- Keeps a swinging aluminium link from rubbing on the ears beside it, and covers the open end of a greased needle bearing.
- Datum: the link's side face. The link is 15.8 mm wide, the ears are 18 mm apart, and 0.2 mm of total float must remain.
- Link: eye of 9 mm radius, with a round seat 13 mm wide and 0.8 mm deep in the side face. The washer must stay with the link.
- Pin through the middle: 10 mm, turning with the link.
- Bearing in the ear: 14 mm outside, sunk 0.2 mm below the ear's face.
- Side load is small, as other pivots guide the knee. The link swings up to 177° against the ear.
- Sweat and grease; 1,600 a year.

Ears, link and float leave exactly 1 mm on each side, so that is the thickness. Acetal runs on anodised aluminium without lubricant and doesn't mind sweat. The washer is turned from rod, which holds its faces closely enough for a float of 0.2 mm.

The outside diameter is 18 mm, the same as the link's eye. It covers the 14 mm bearing and still has a ring of nearly 2 mm to run on the ear.

A spigot of 13.06 mm is pressed into the link's 13 mm seat, so the washer turns with the link and can't drop out during assembly. It is 0.7 mm high, 0.1 mm less than the seat's depth, which lets the flange lie flat on the link. The 10.6 mm hole clears the pin by 0.3 mm all round.

CAD program (FreeCAD, mm):

```python
"""Thrust washer."""

import FreeCAD as App
import Part
from FreeCAD import Vector

NEEDLE_BORE = 10
WASHER_D = 18
WASHER_THICK = 1
WASHER_EDGE = 0.3
WASHER_SEAT = 13
WASHER_SPIGOT = 0.7
WASHER_PRESS = 0.06
WASHER_PLAY = 0.6


def rims(part, *heights):
    """The largest circular edge at each height."""
    circles = [e for e in part.Edges if isinstance(e.Curve, Part.Circle)]
    return [
        max((e for e in circles if abs(e.Curve.Center.z - z) < 1e-3), key=lambda e: e.Curve.Radius)
        for z in heights
    ]


d = WASHER_D
seat = WASHER_SEAT
shaft = NEEDLE_BORE

washer = Part.makeCylinder(d / 2, WASHER_THICK)
spigot = Part.makeCylinder((seat + WASHER_PRESS) / 2, WASHER_SPIGOT, Vector(0, 0, -WASHER_SPIGOT))
washer = washer.fuse(spigot).removeSplitter().Solids[0]
washer = washer.makeChamfer(WASHER_EDGE, rims(washer, WASHER_THICK))
washer = washer.makeChamfer(WASHER_EDGE / 2, rims(washer, -WASHER_SPIGOT))
hole = Part.makeCylinder(
    (shaft + WASHER_PLAY) / 2, WASHER_THICK + WASHER_SPIGOT + 2, Vector(0, 0, -WASHER_SPIGOT - 1)
)
washer = washer.cut(hole)

result = washer
Part.show(result)
```
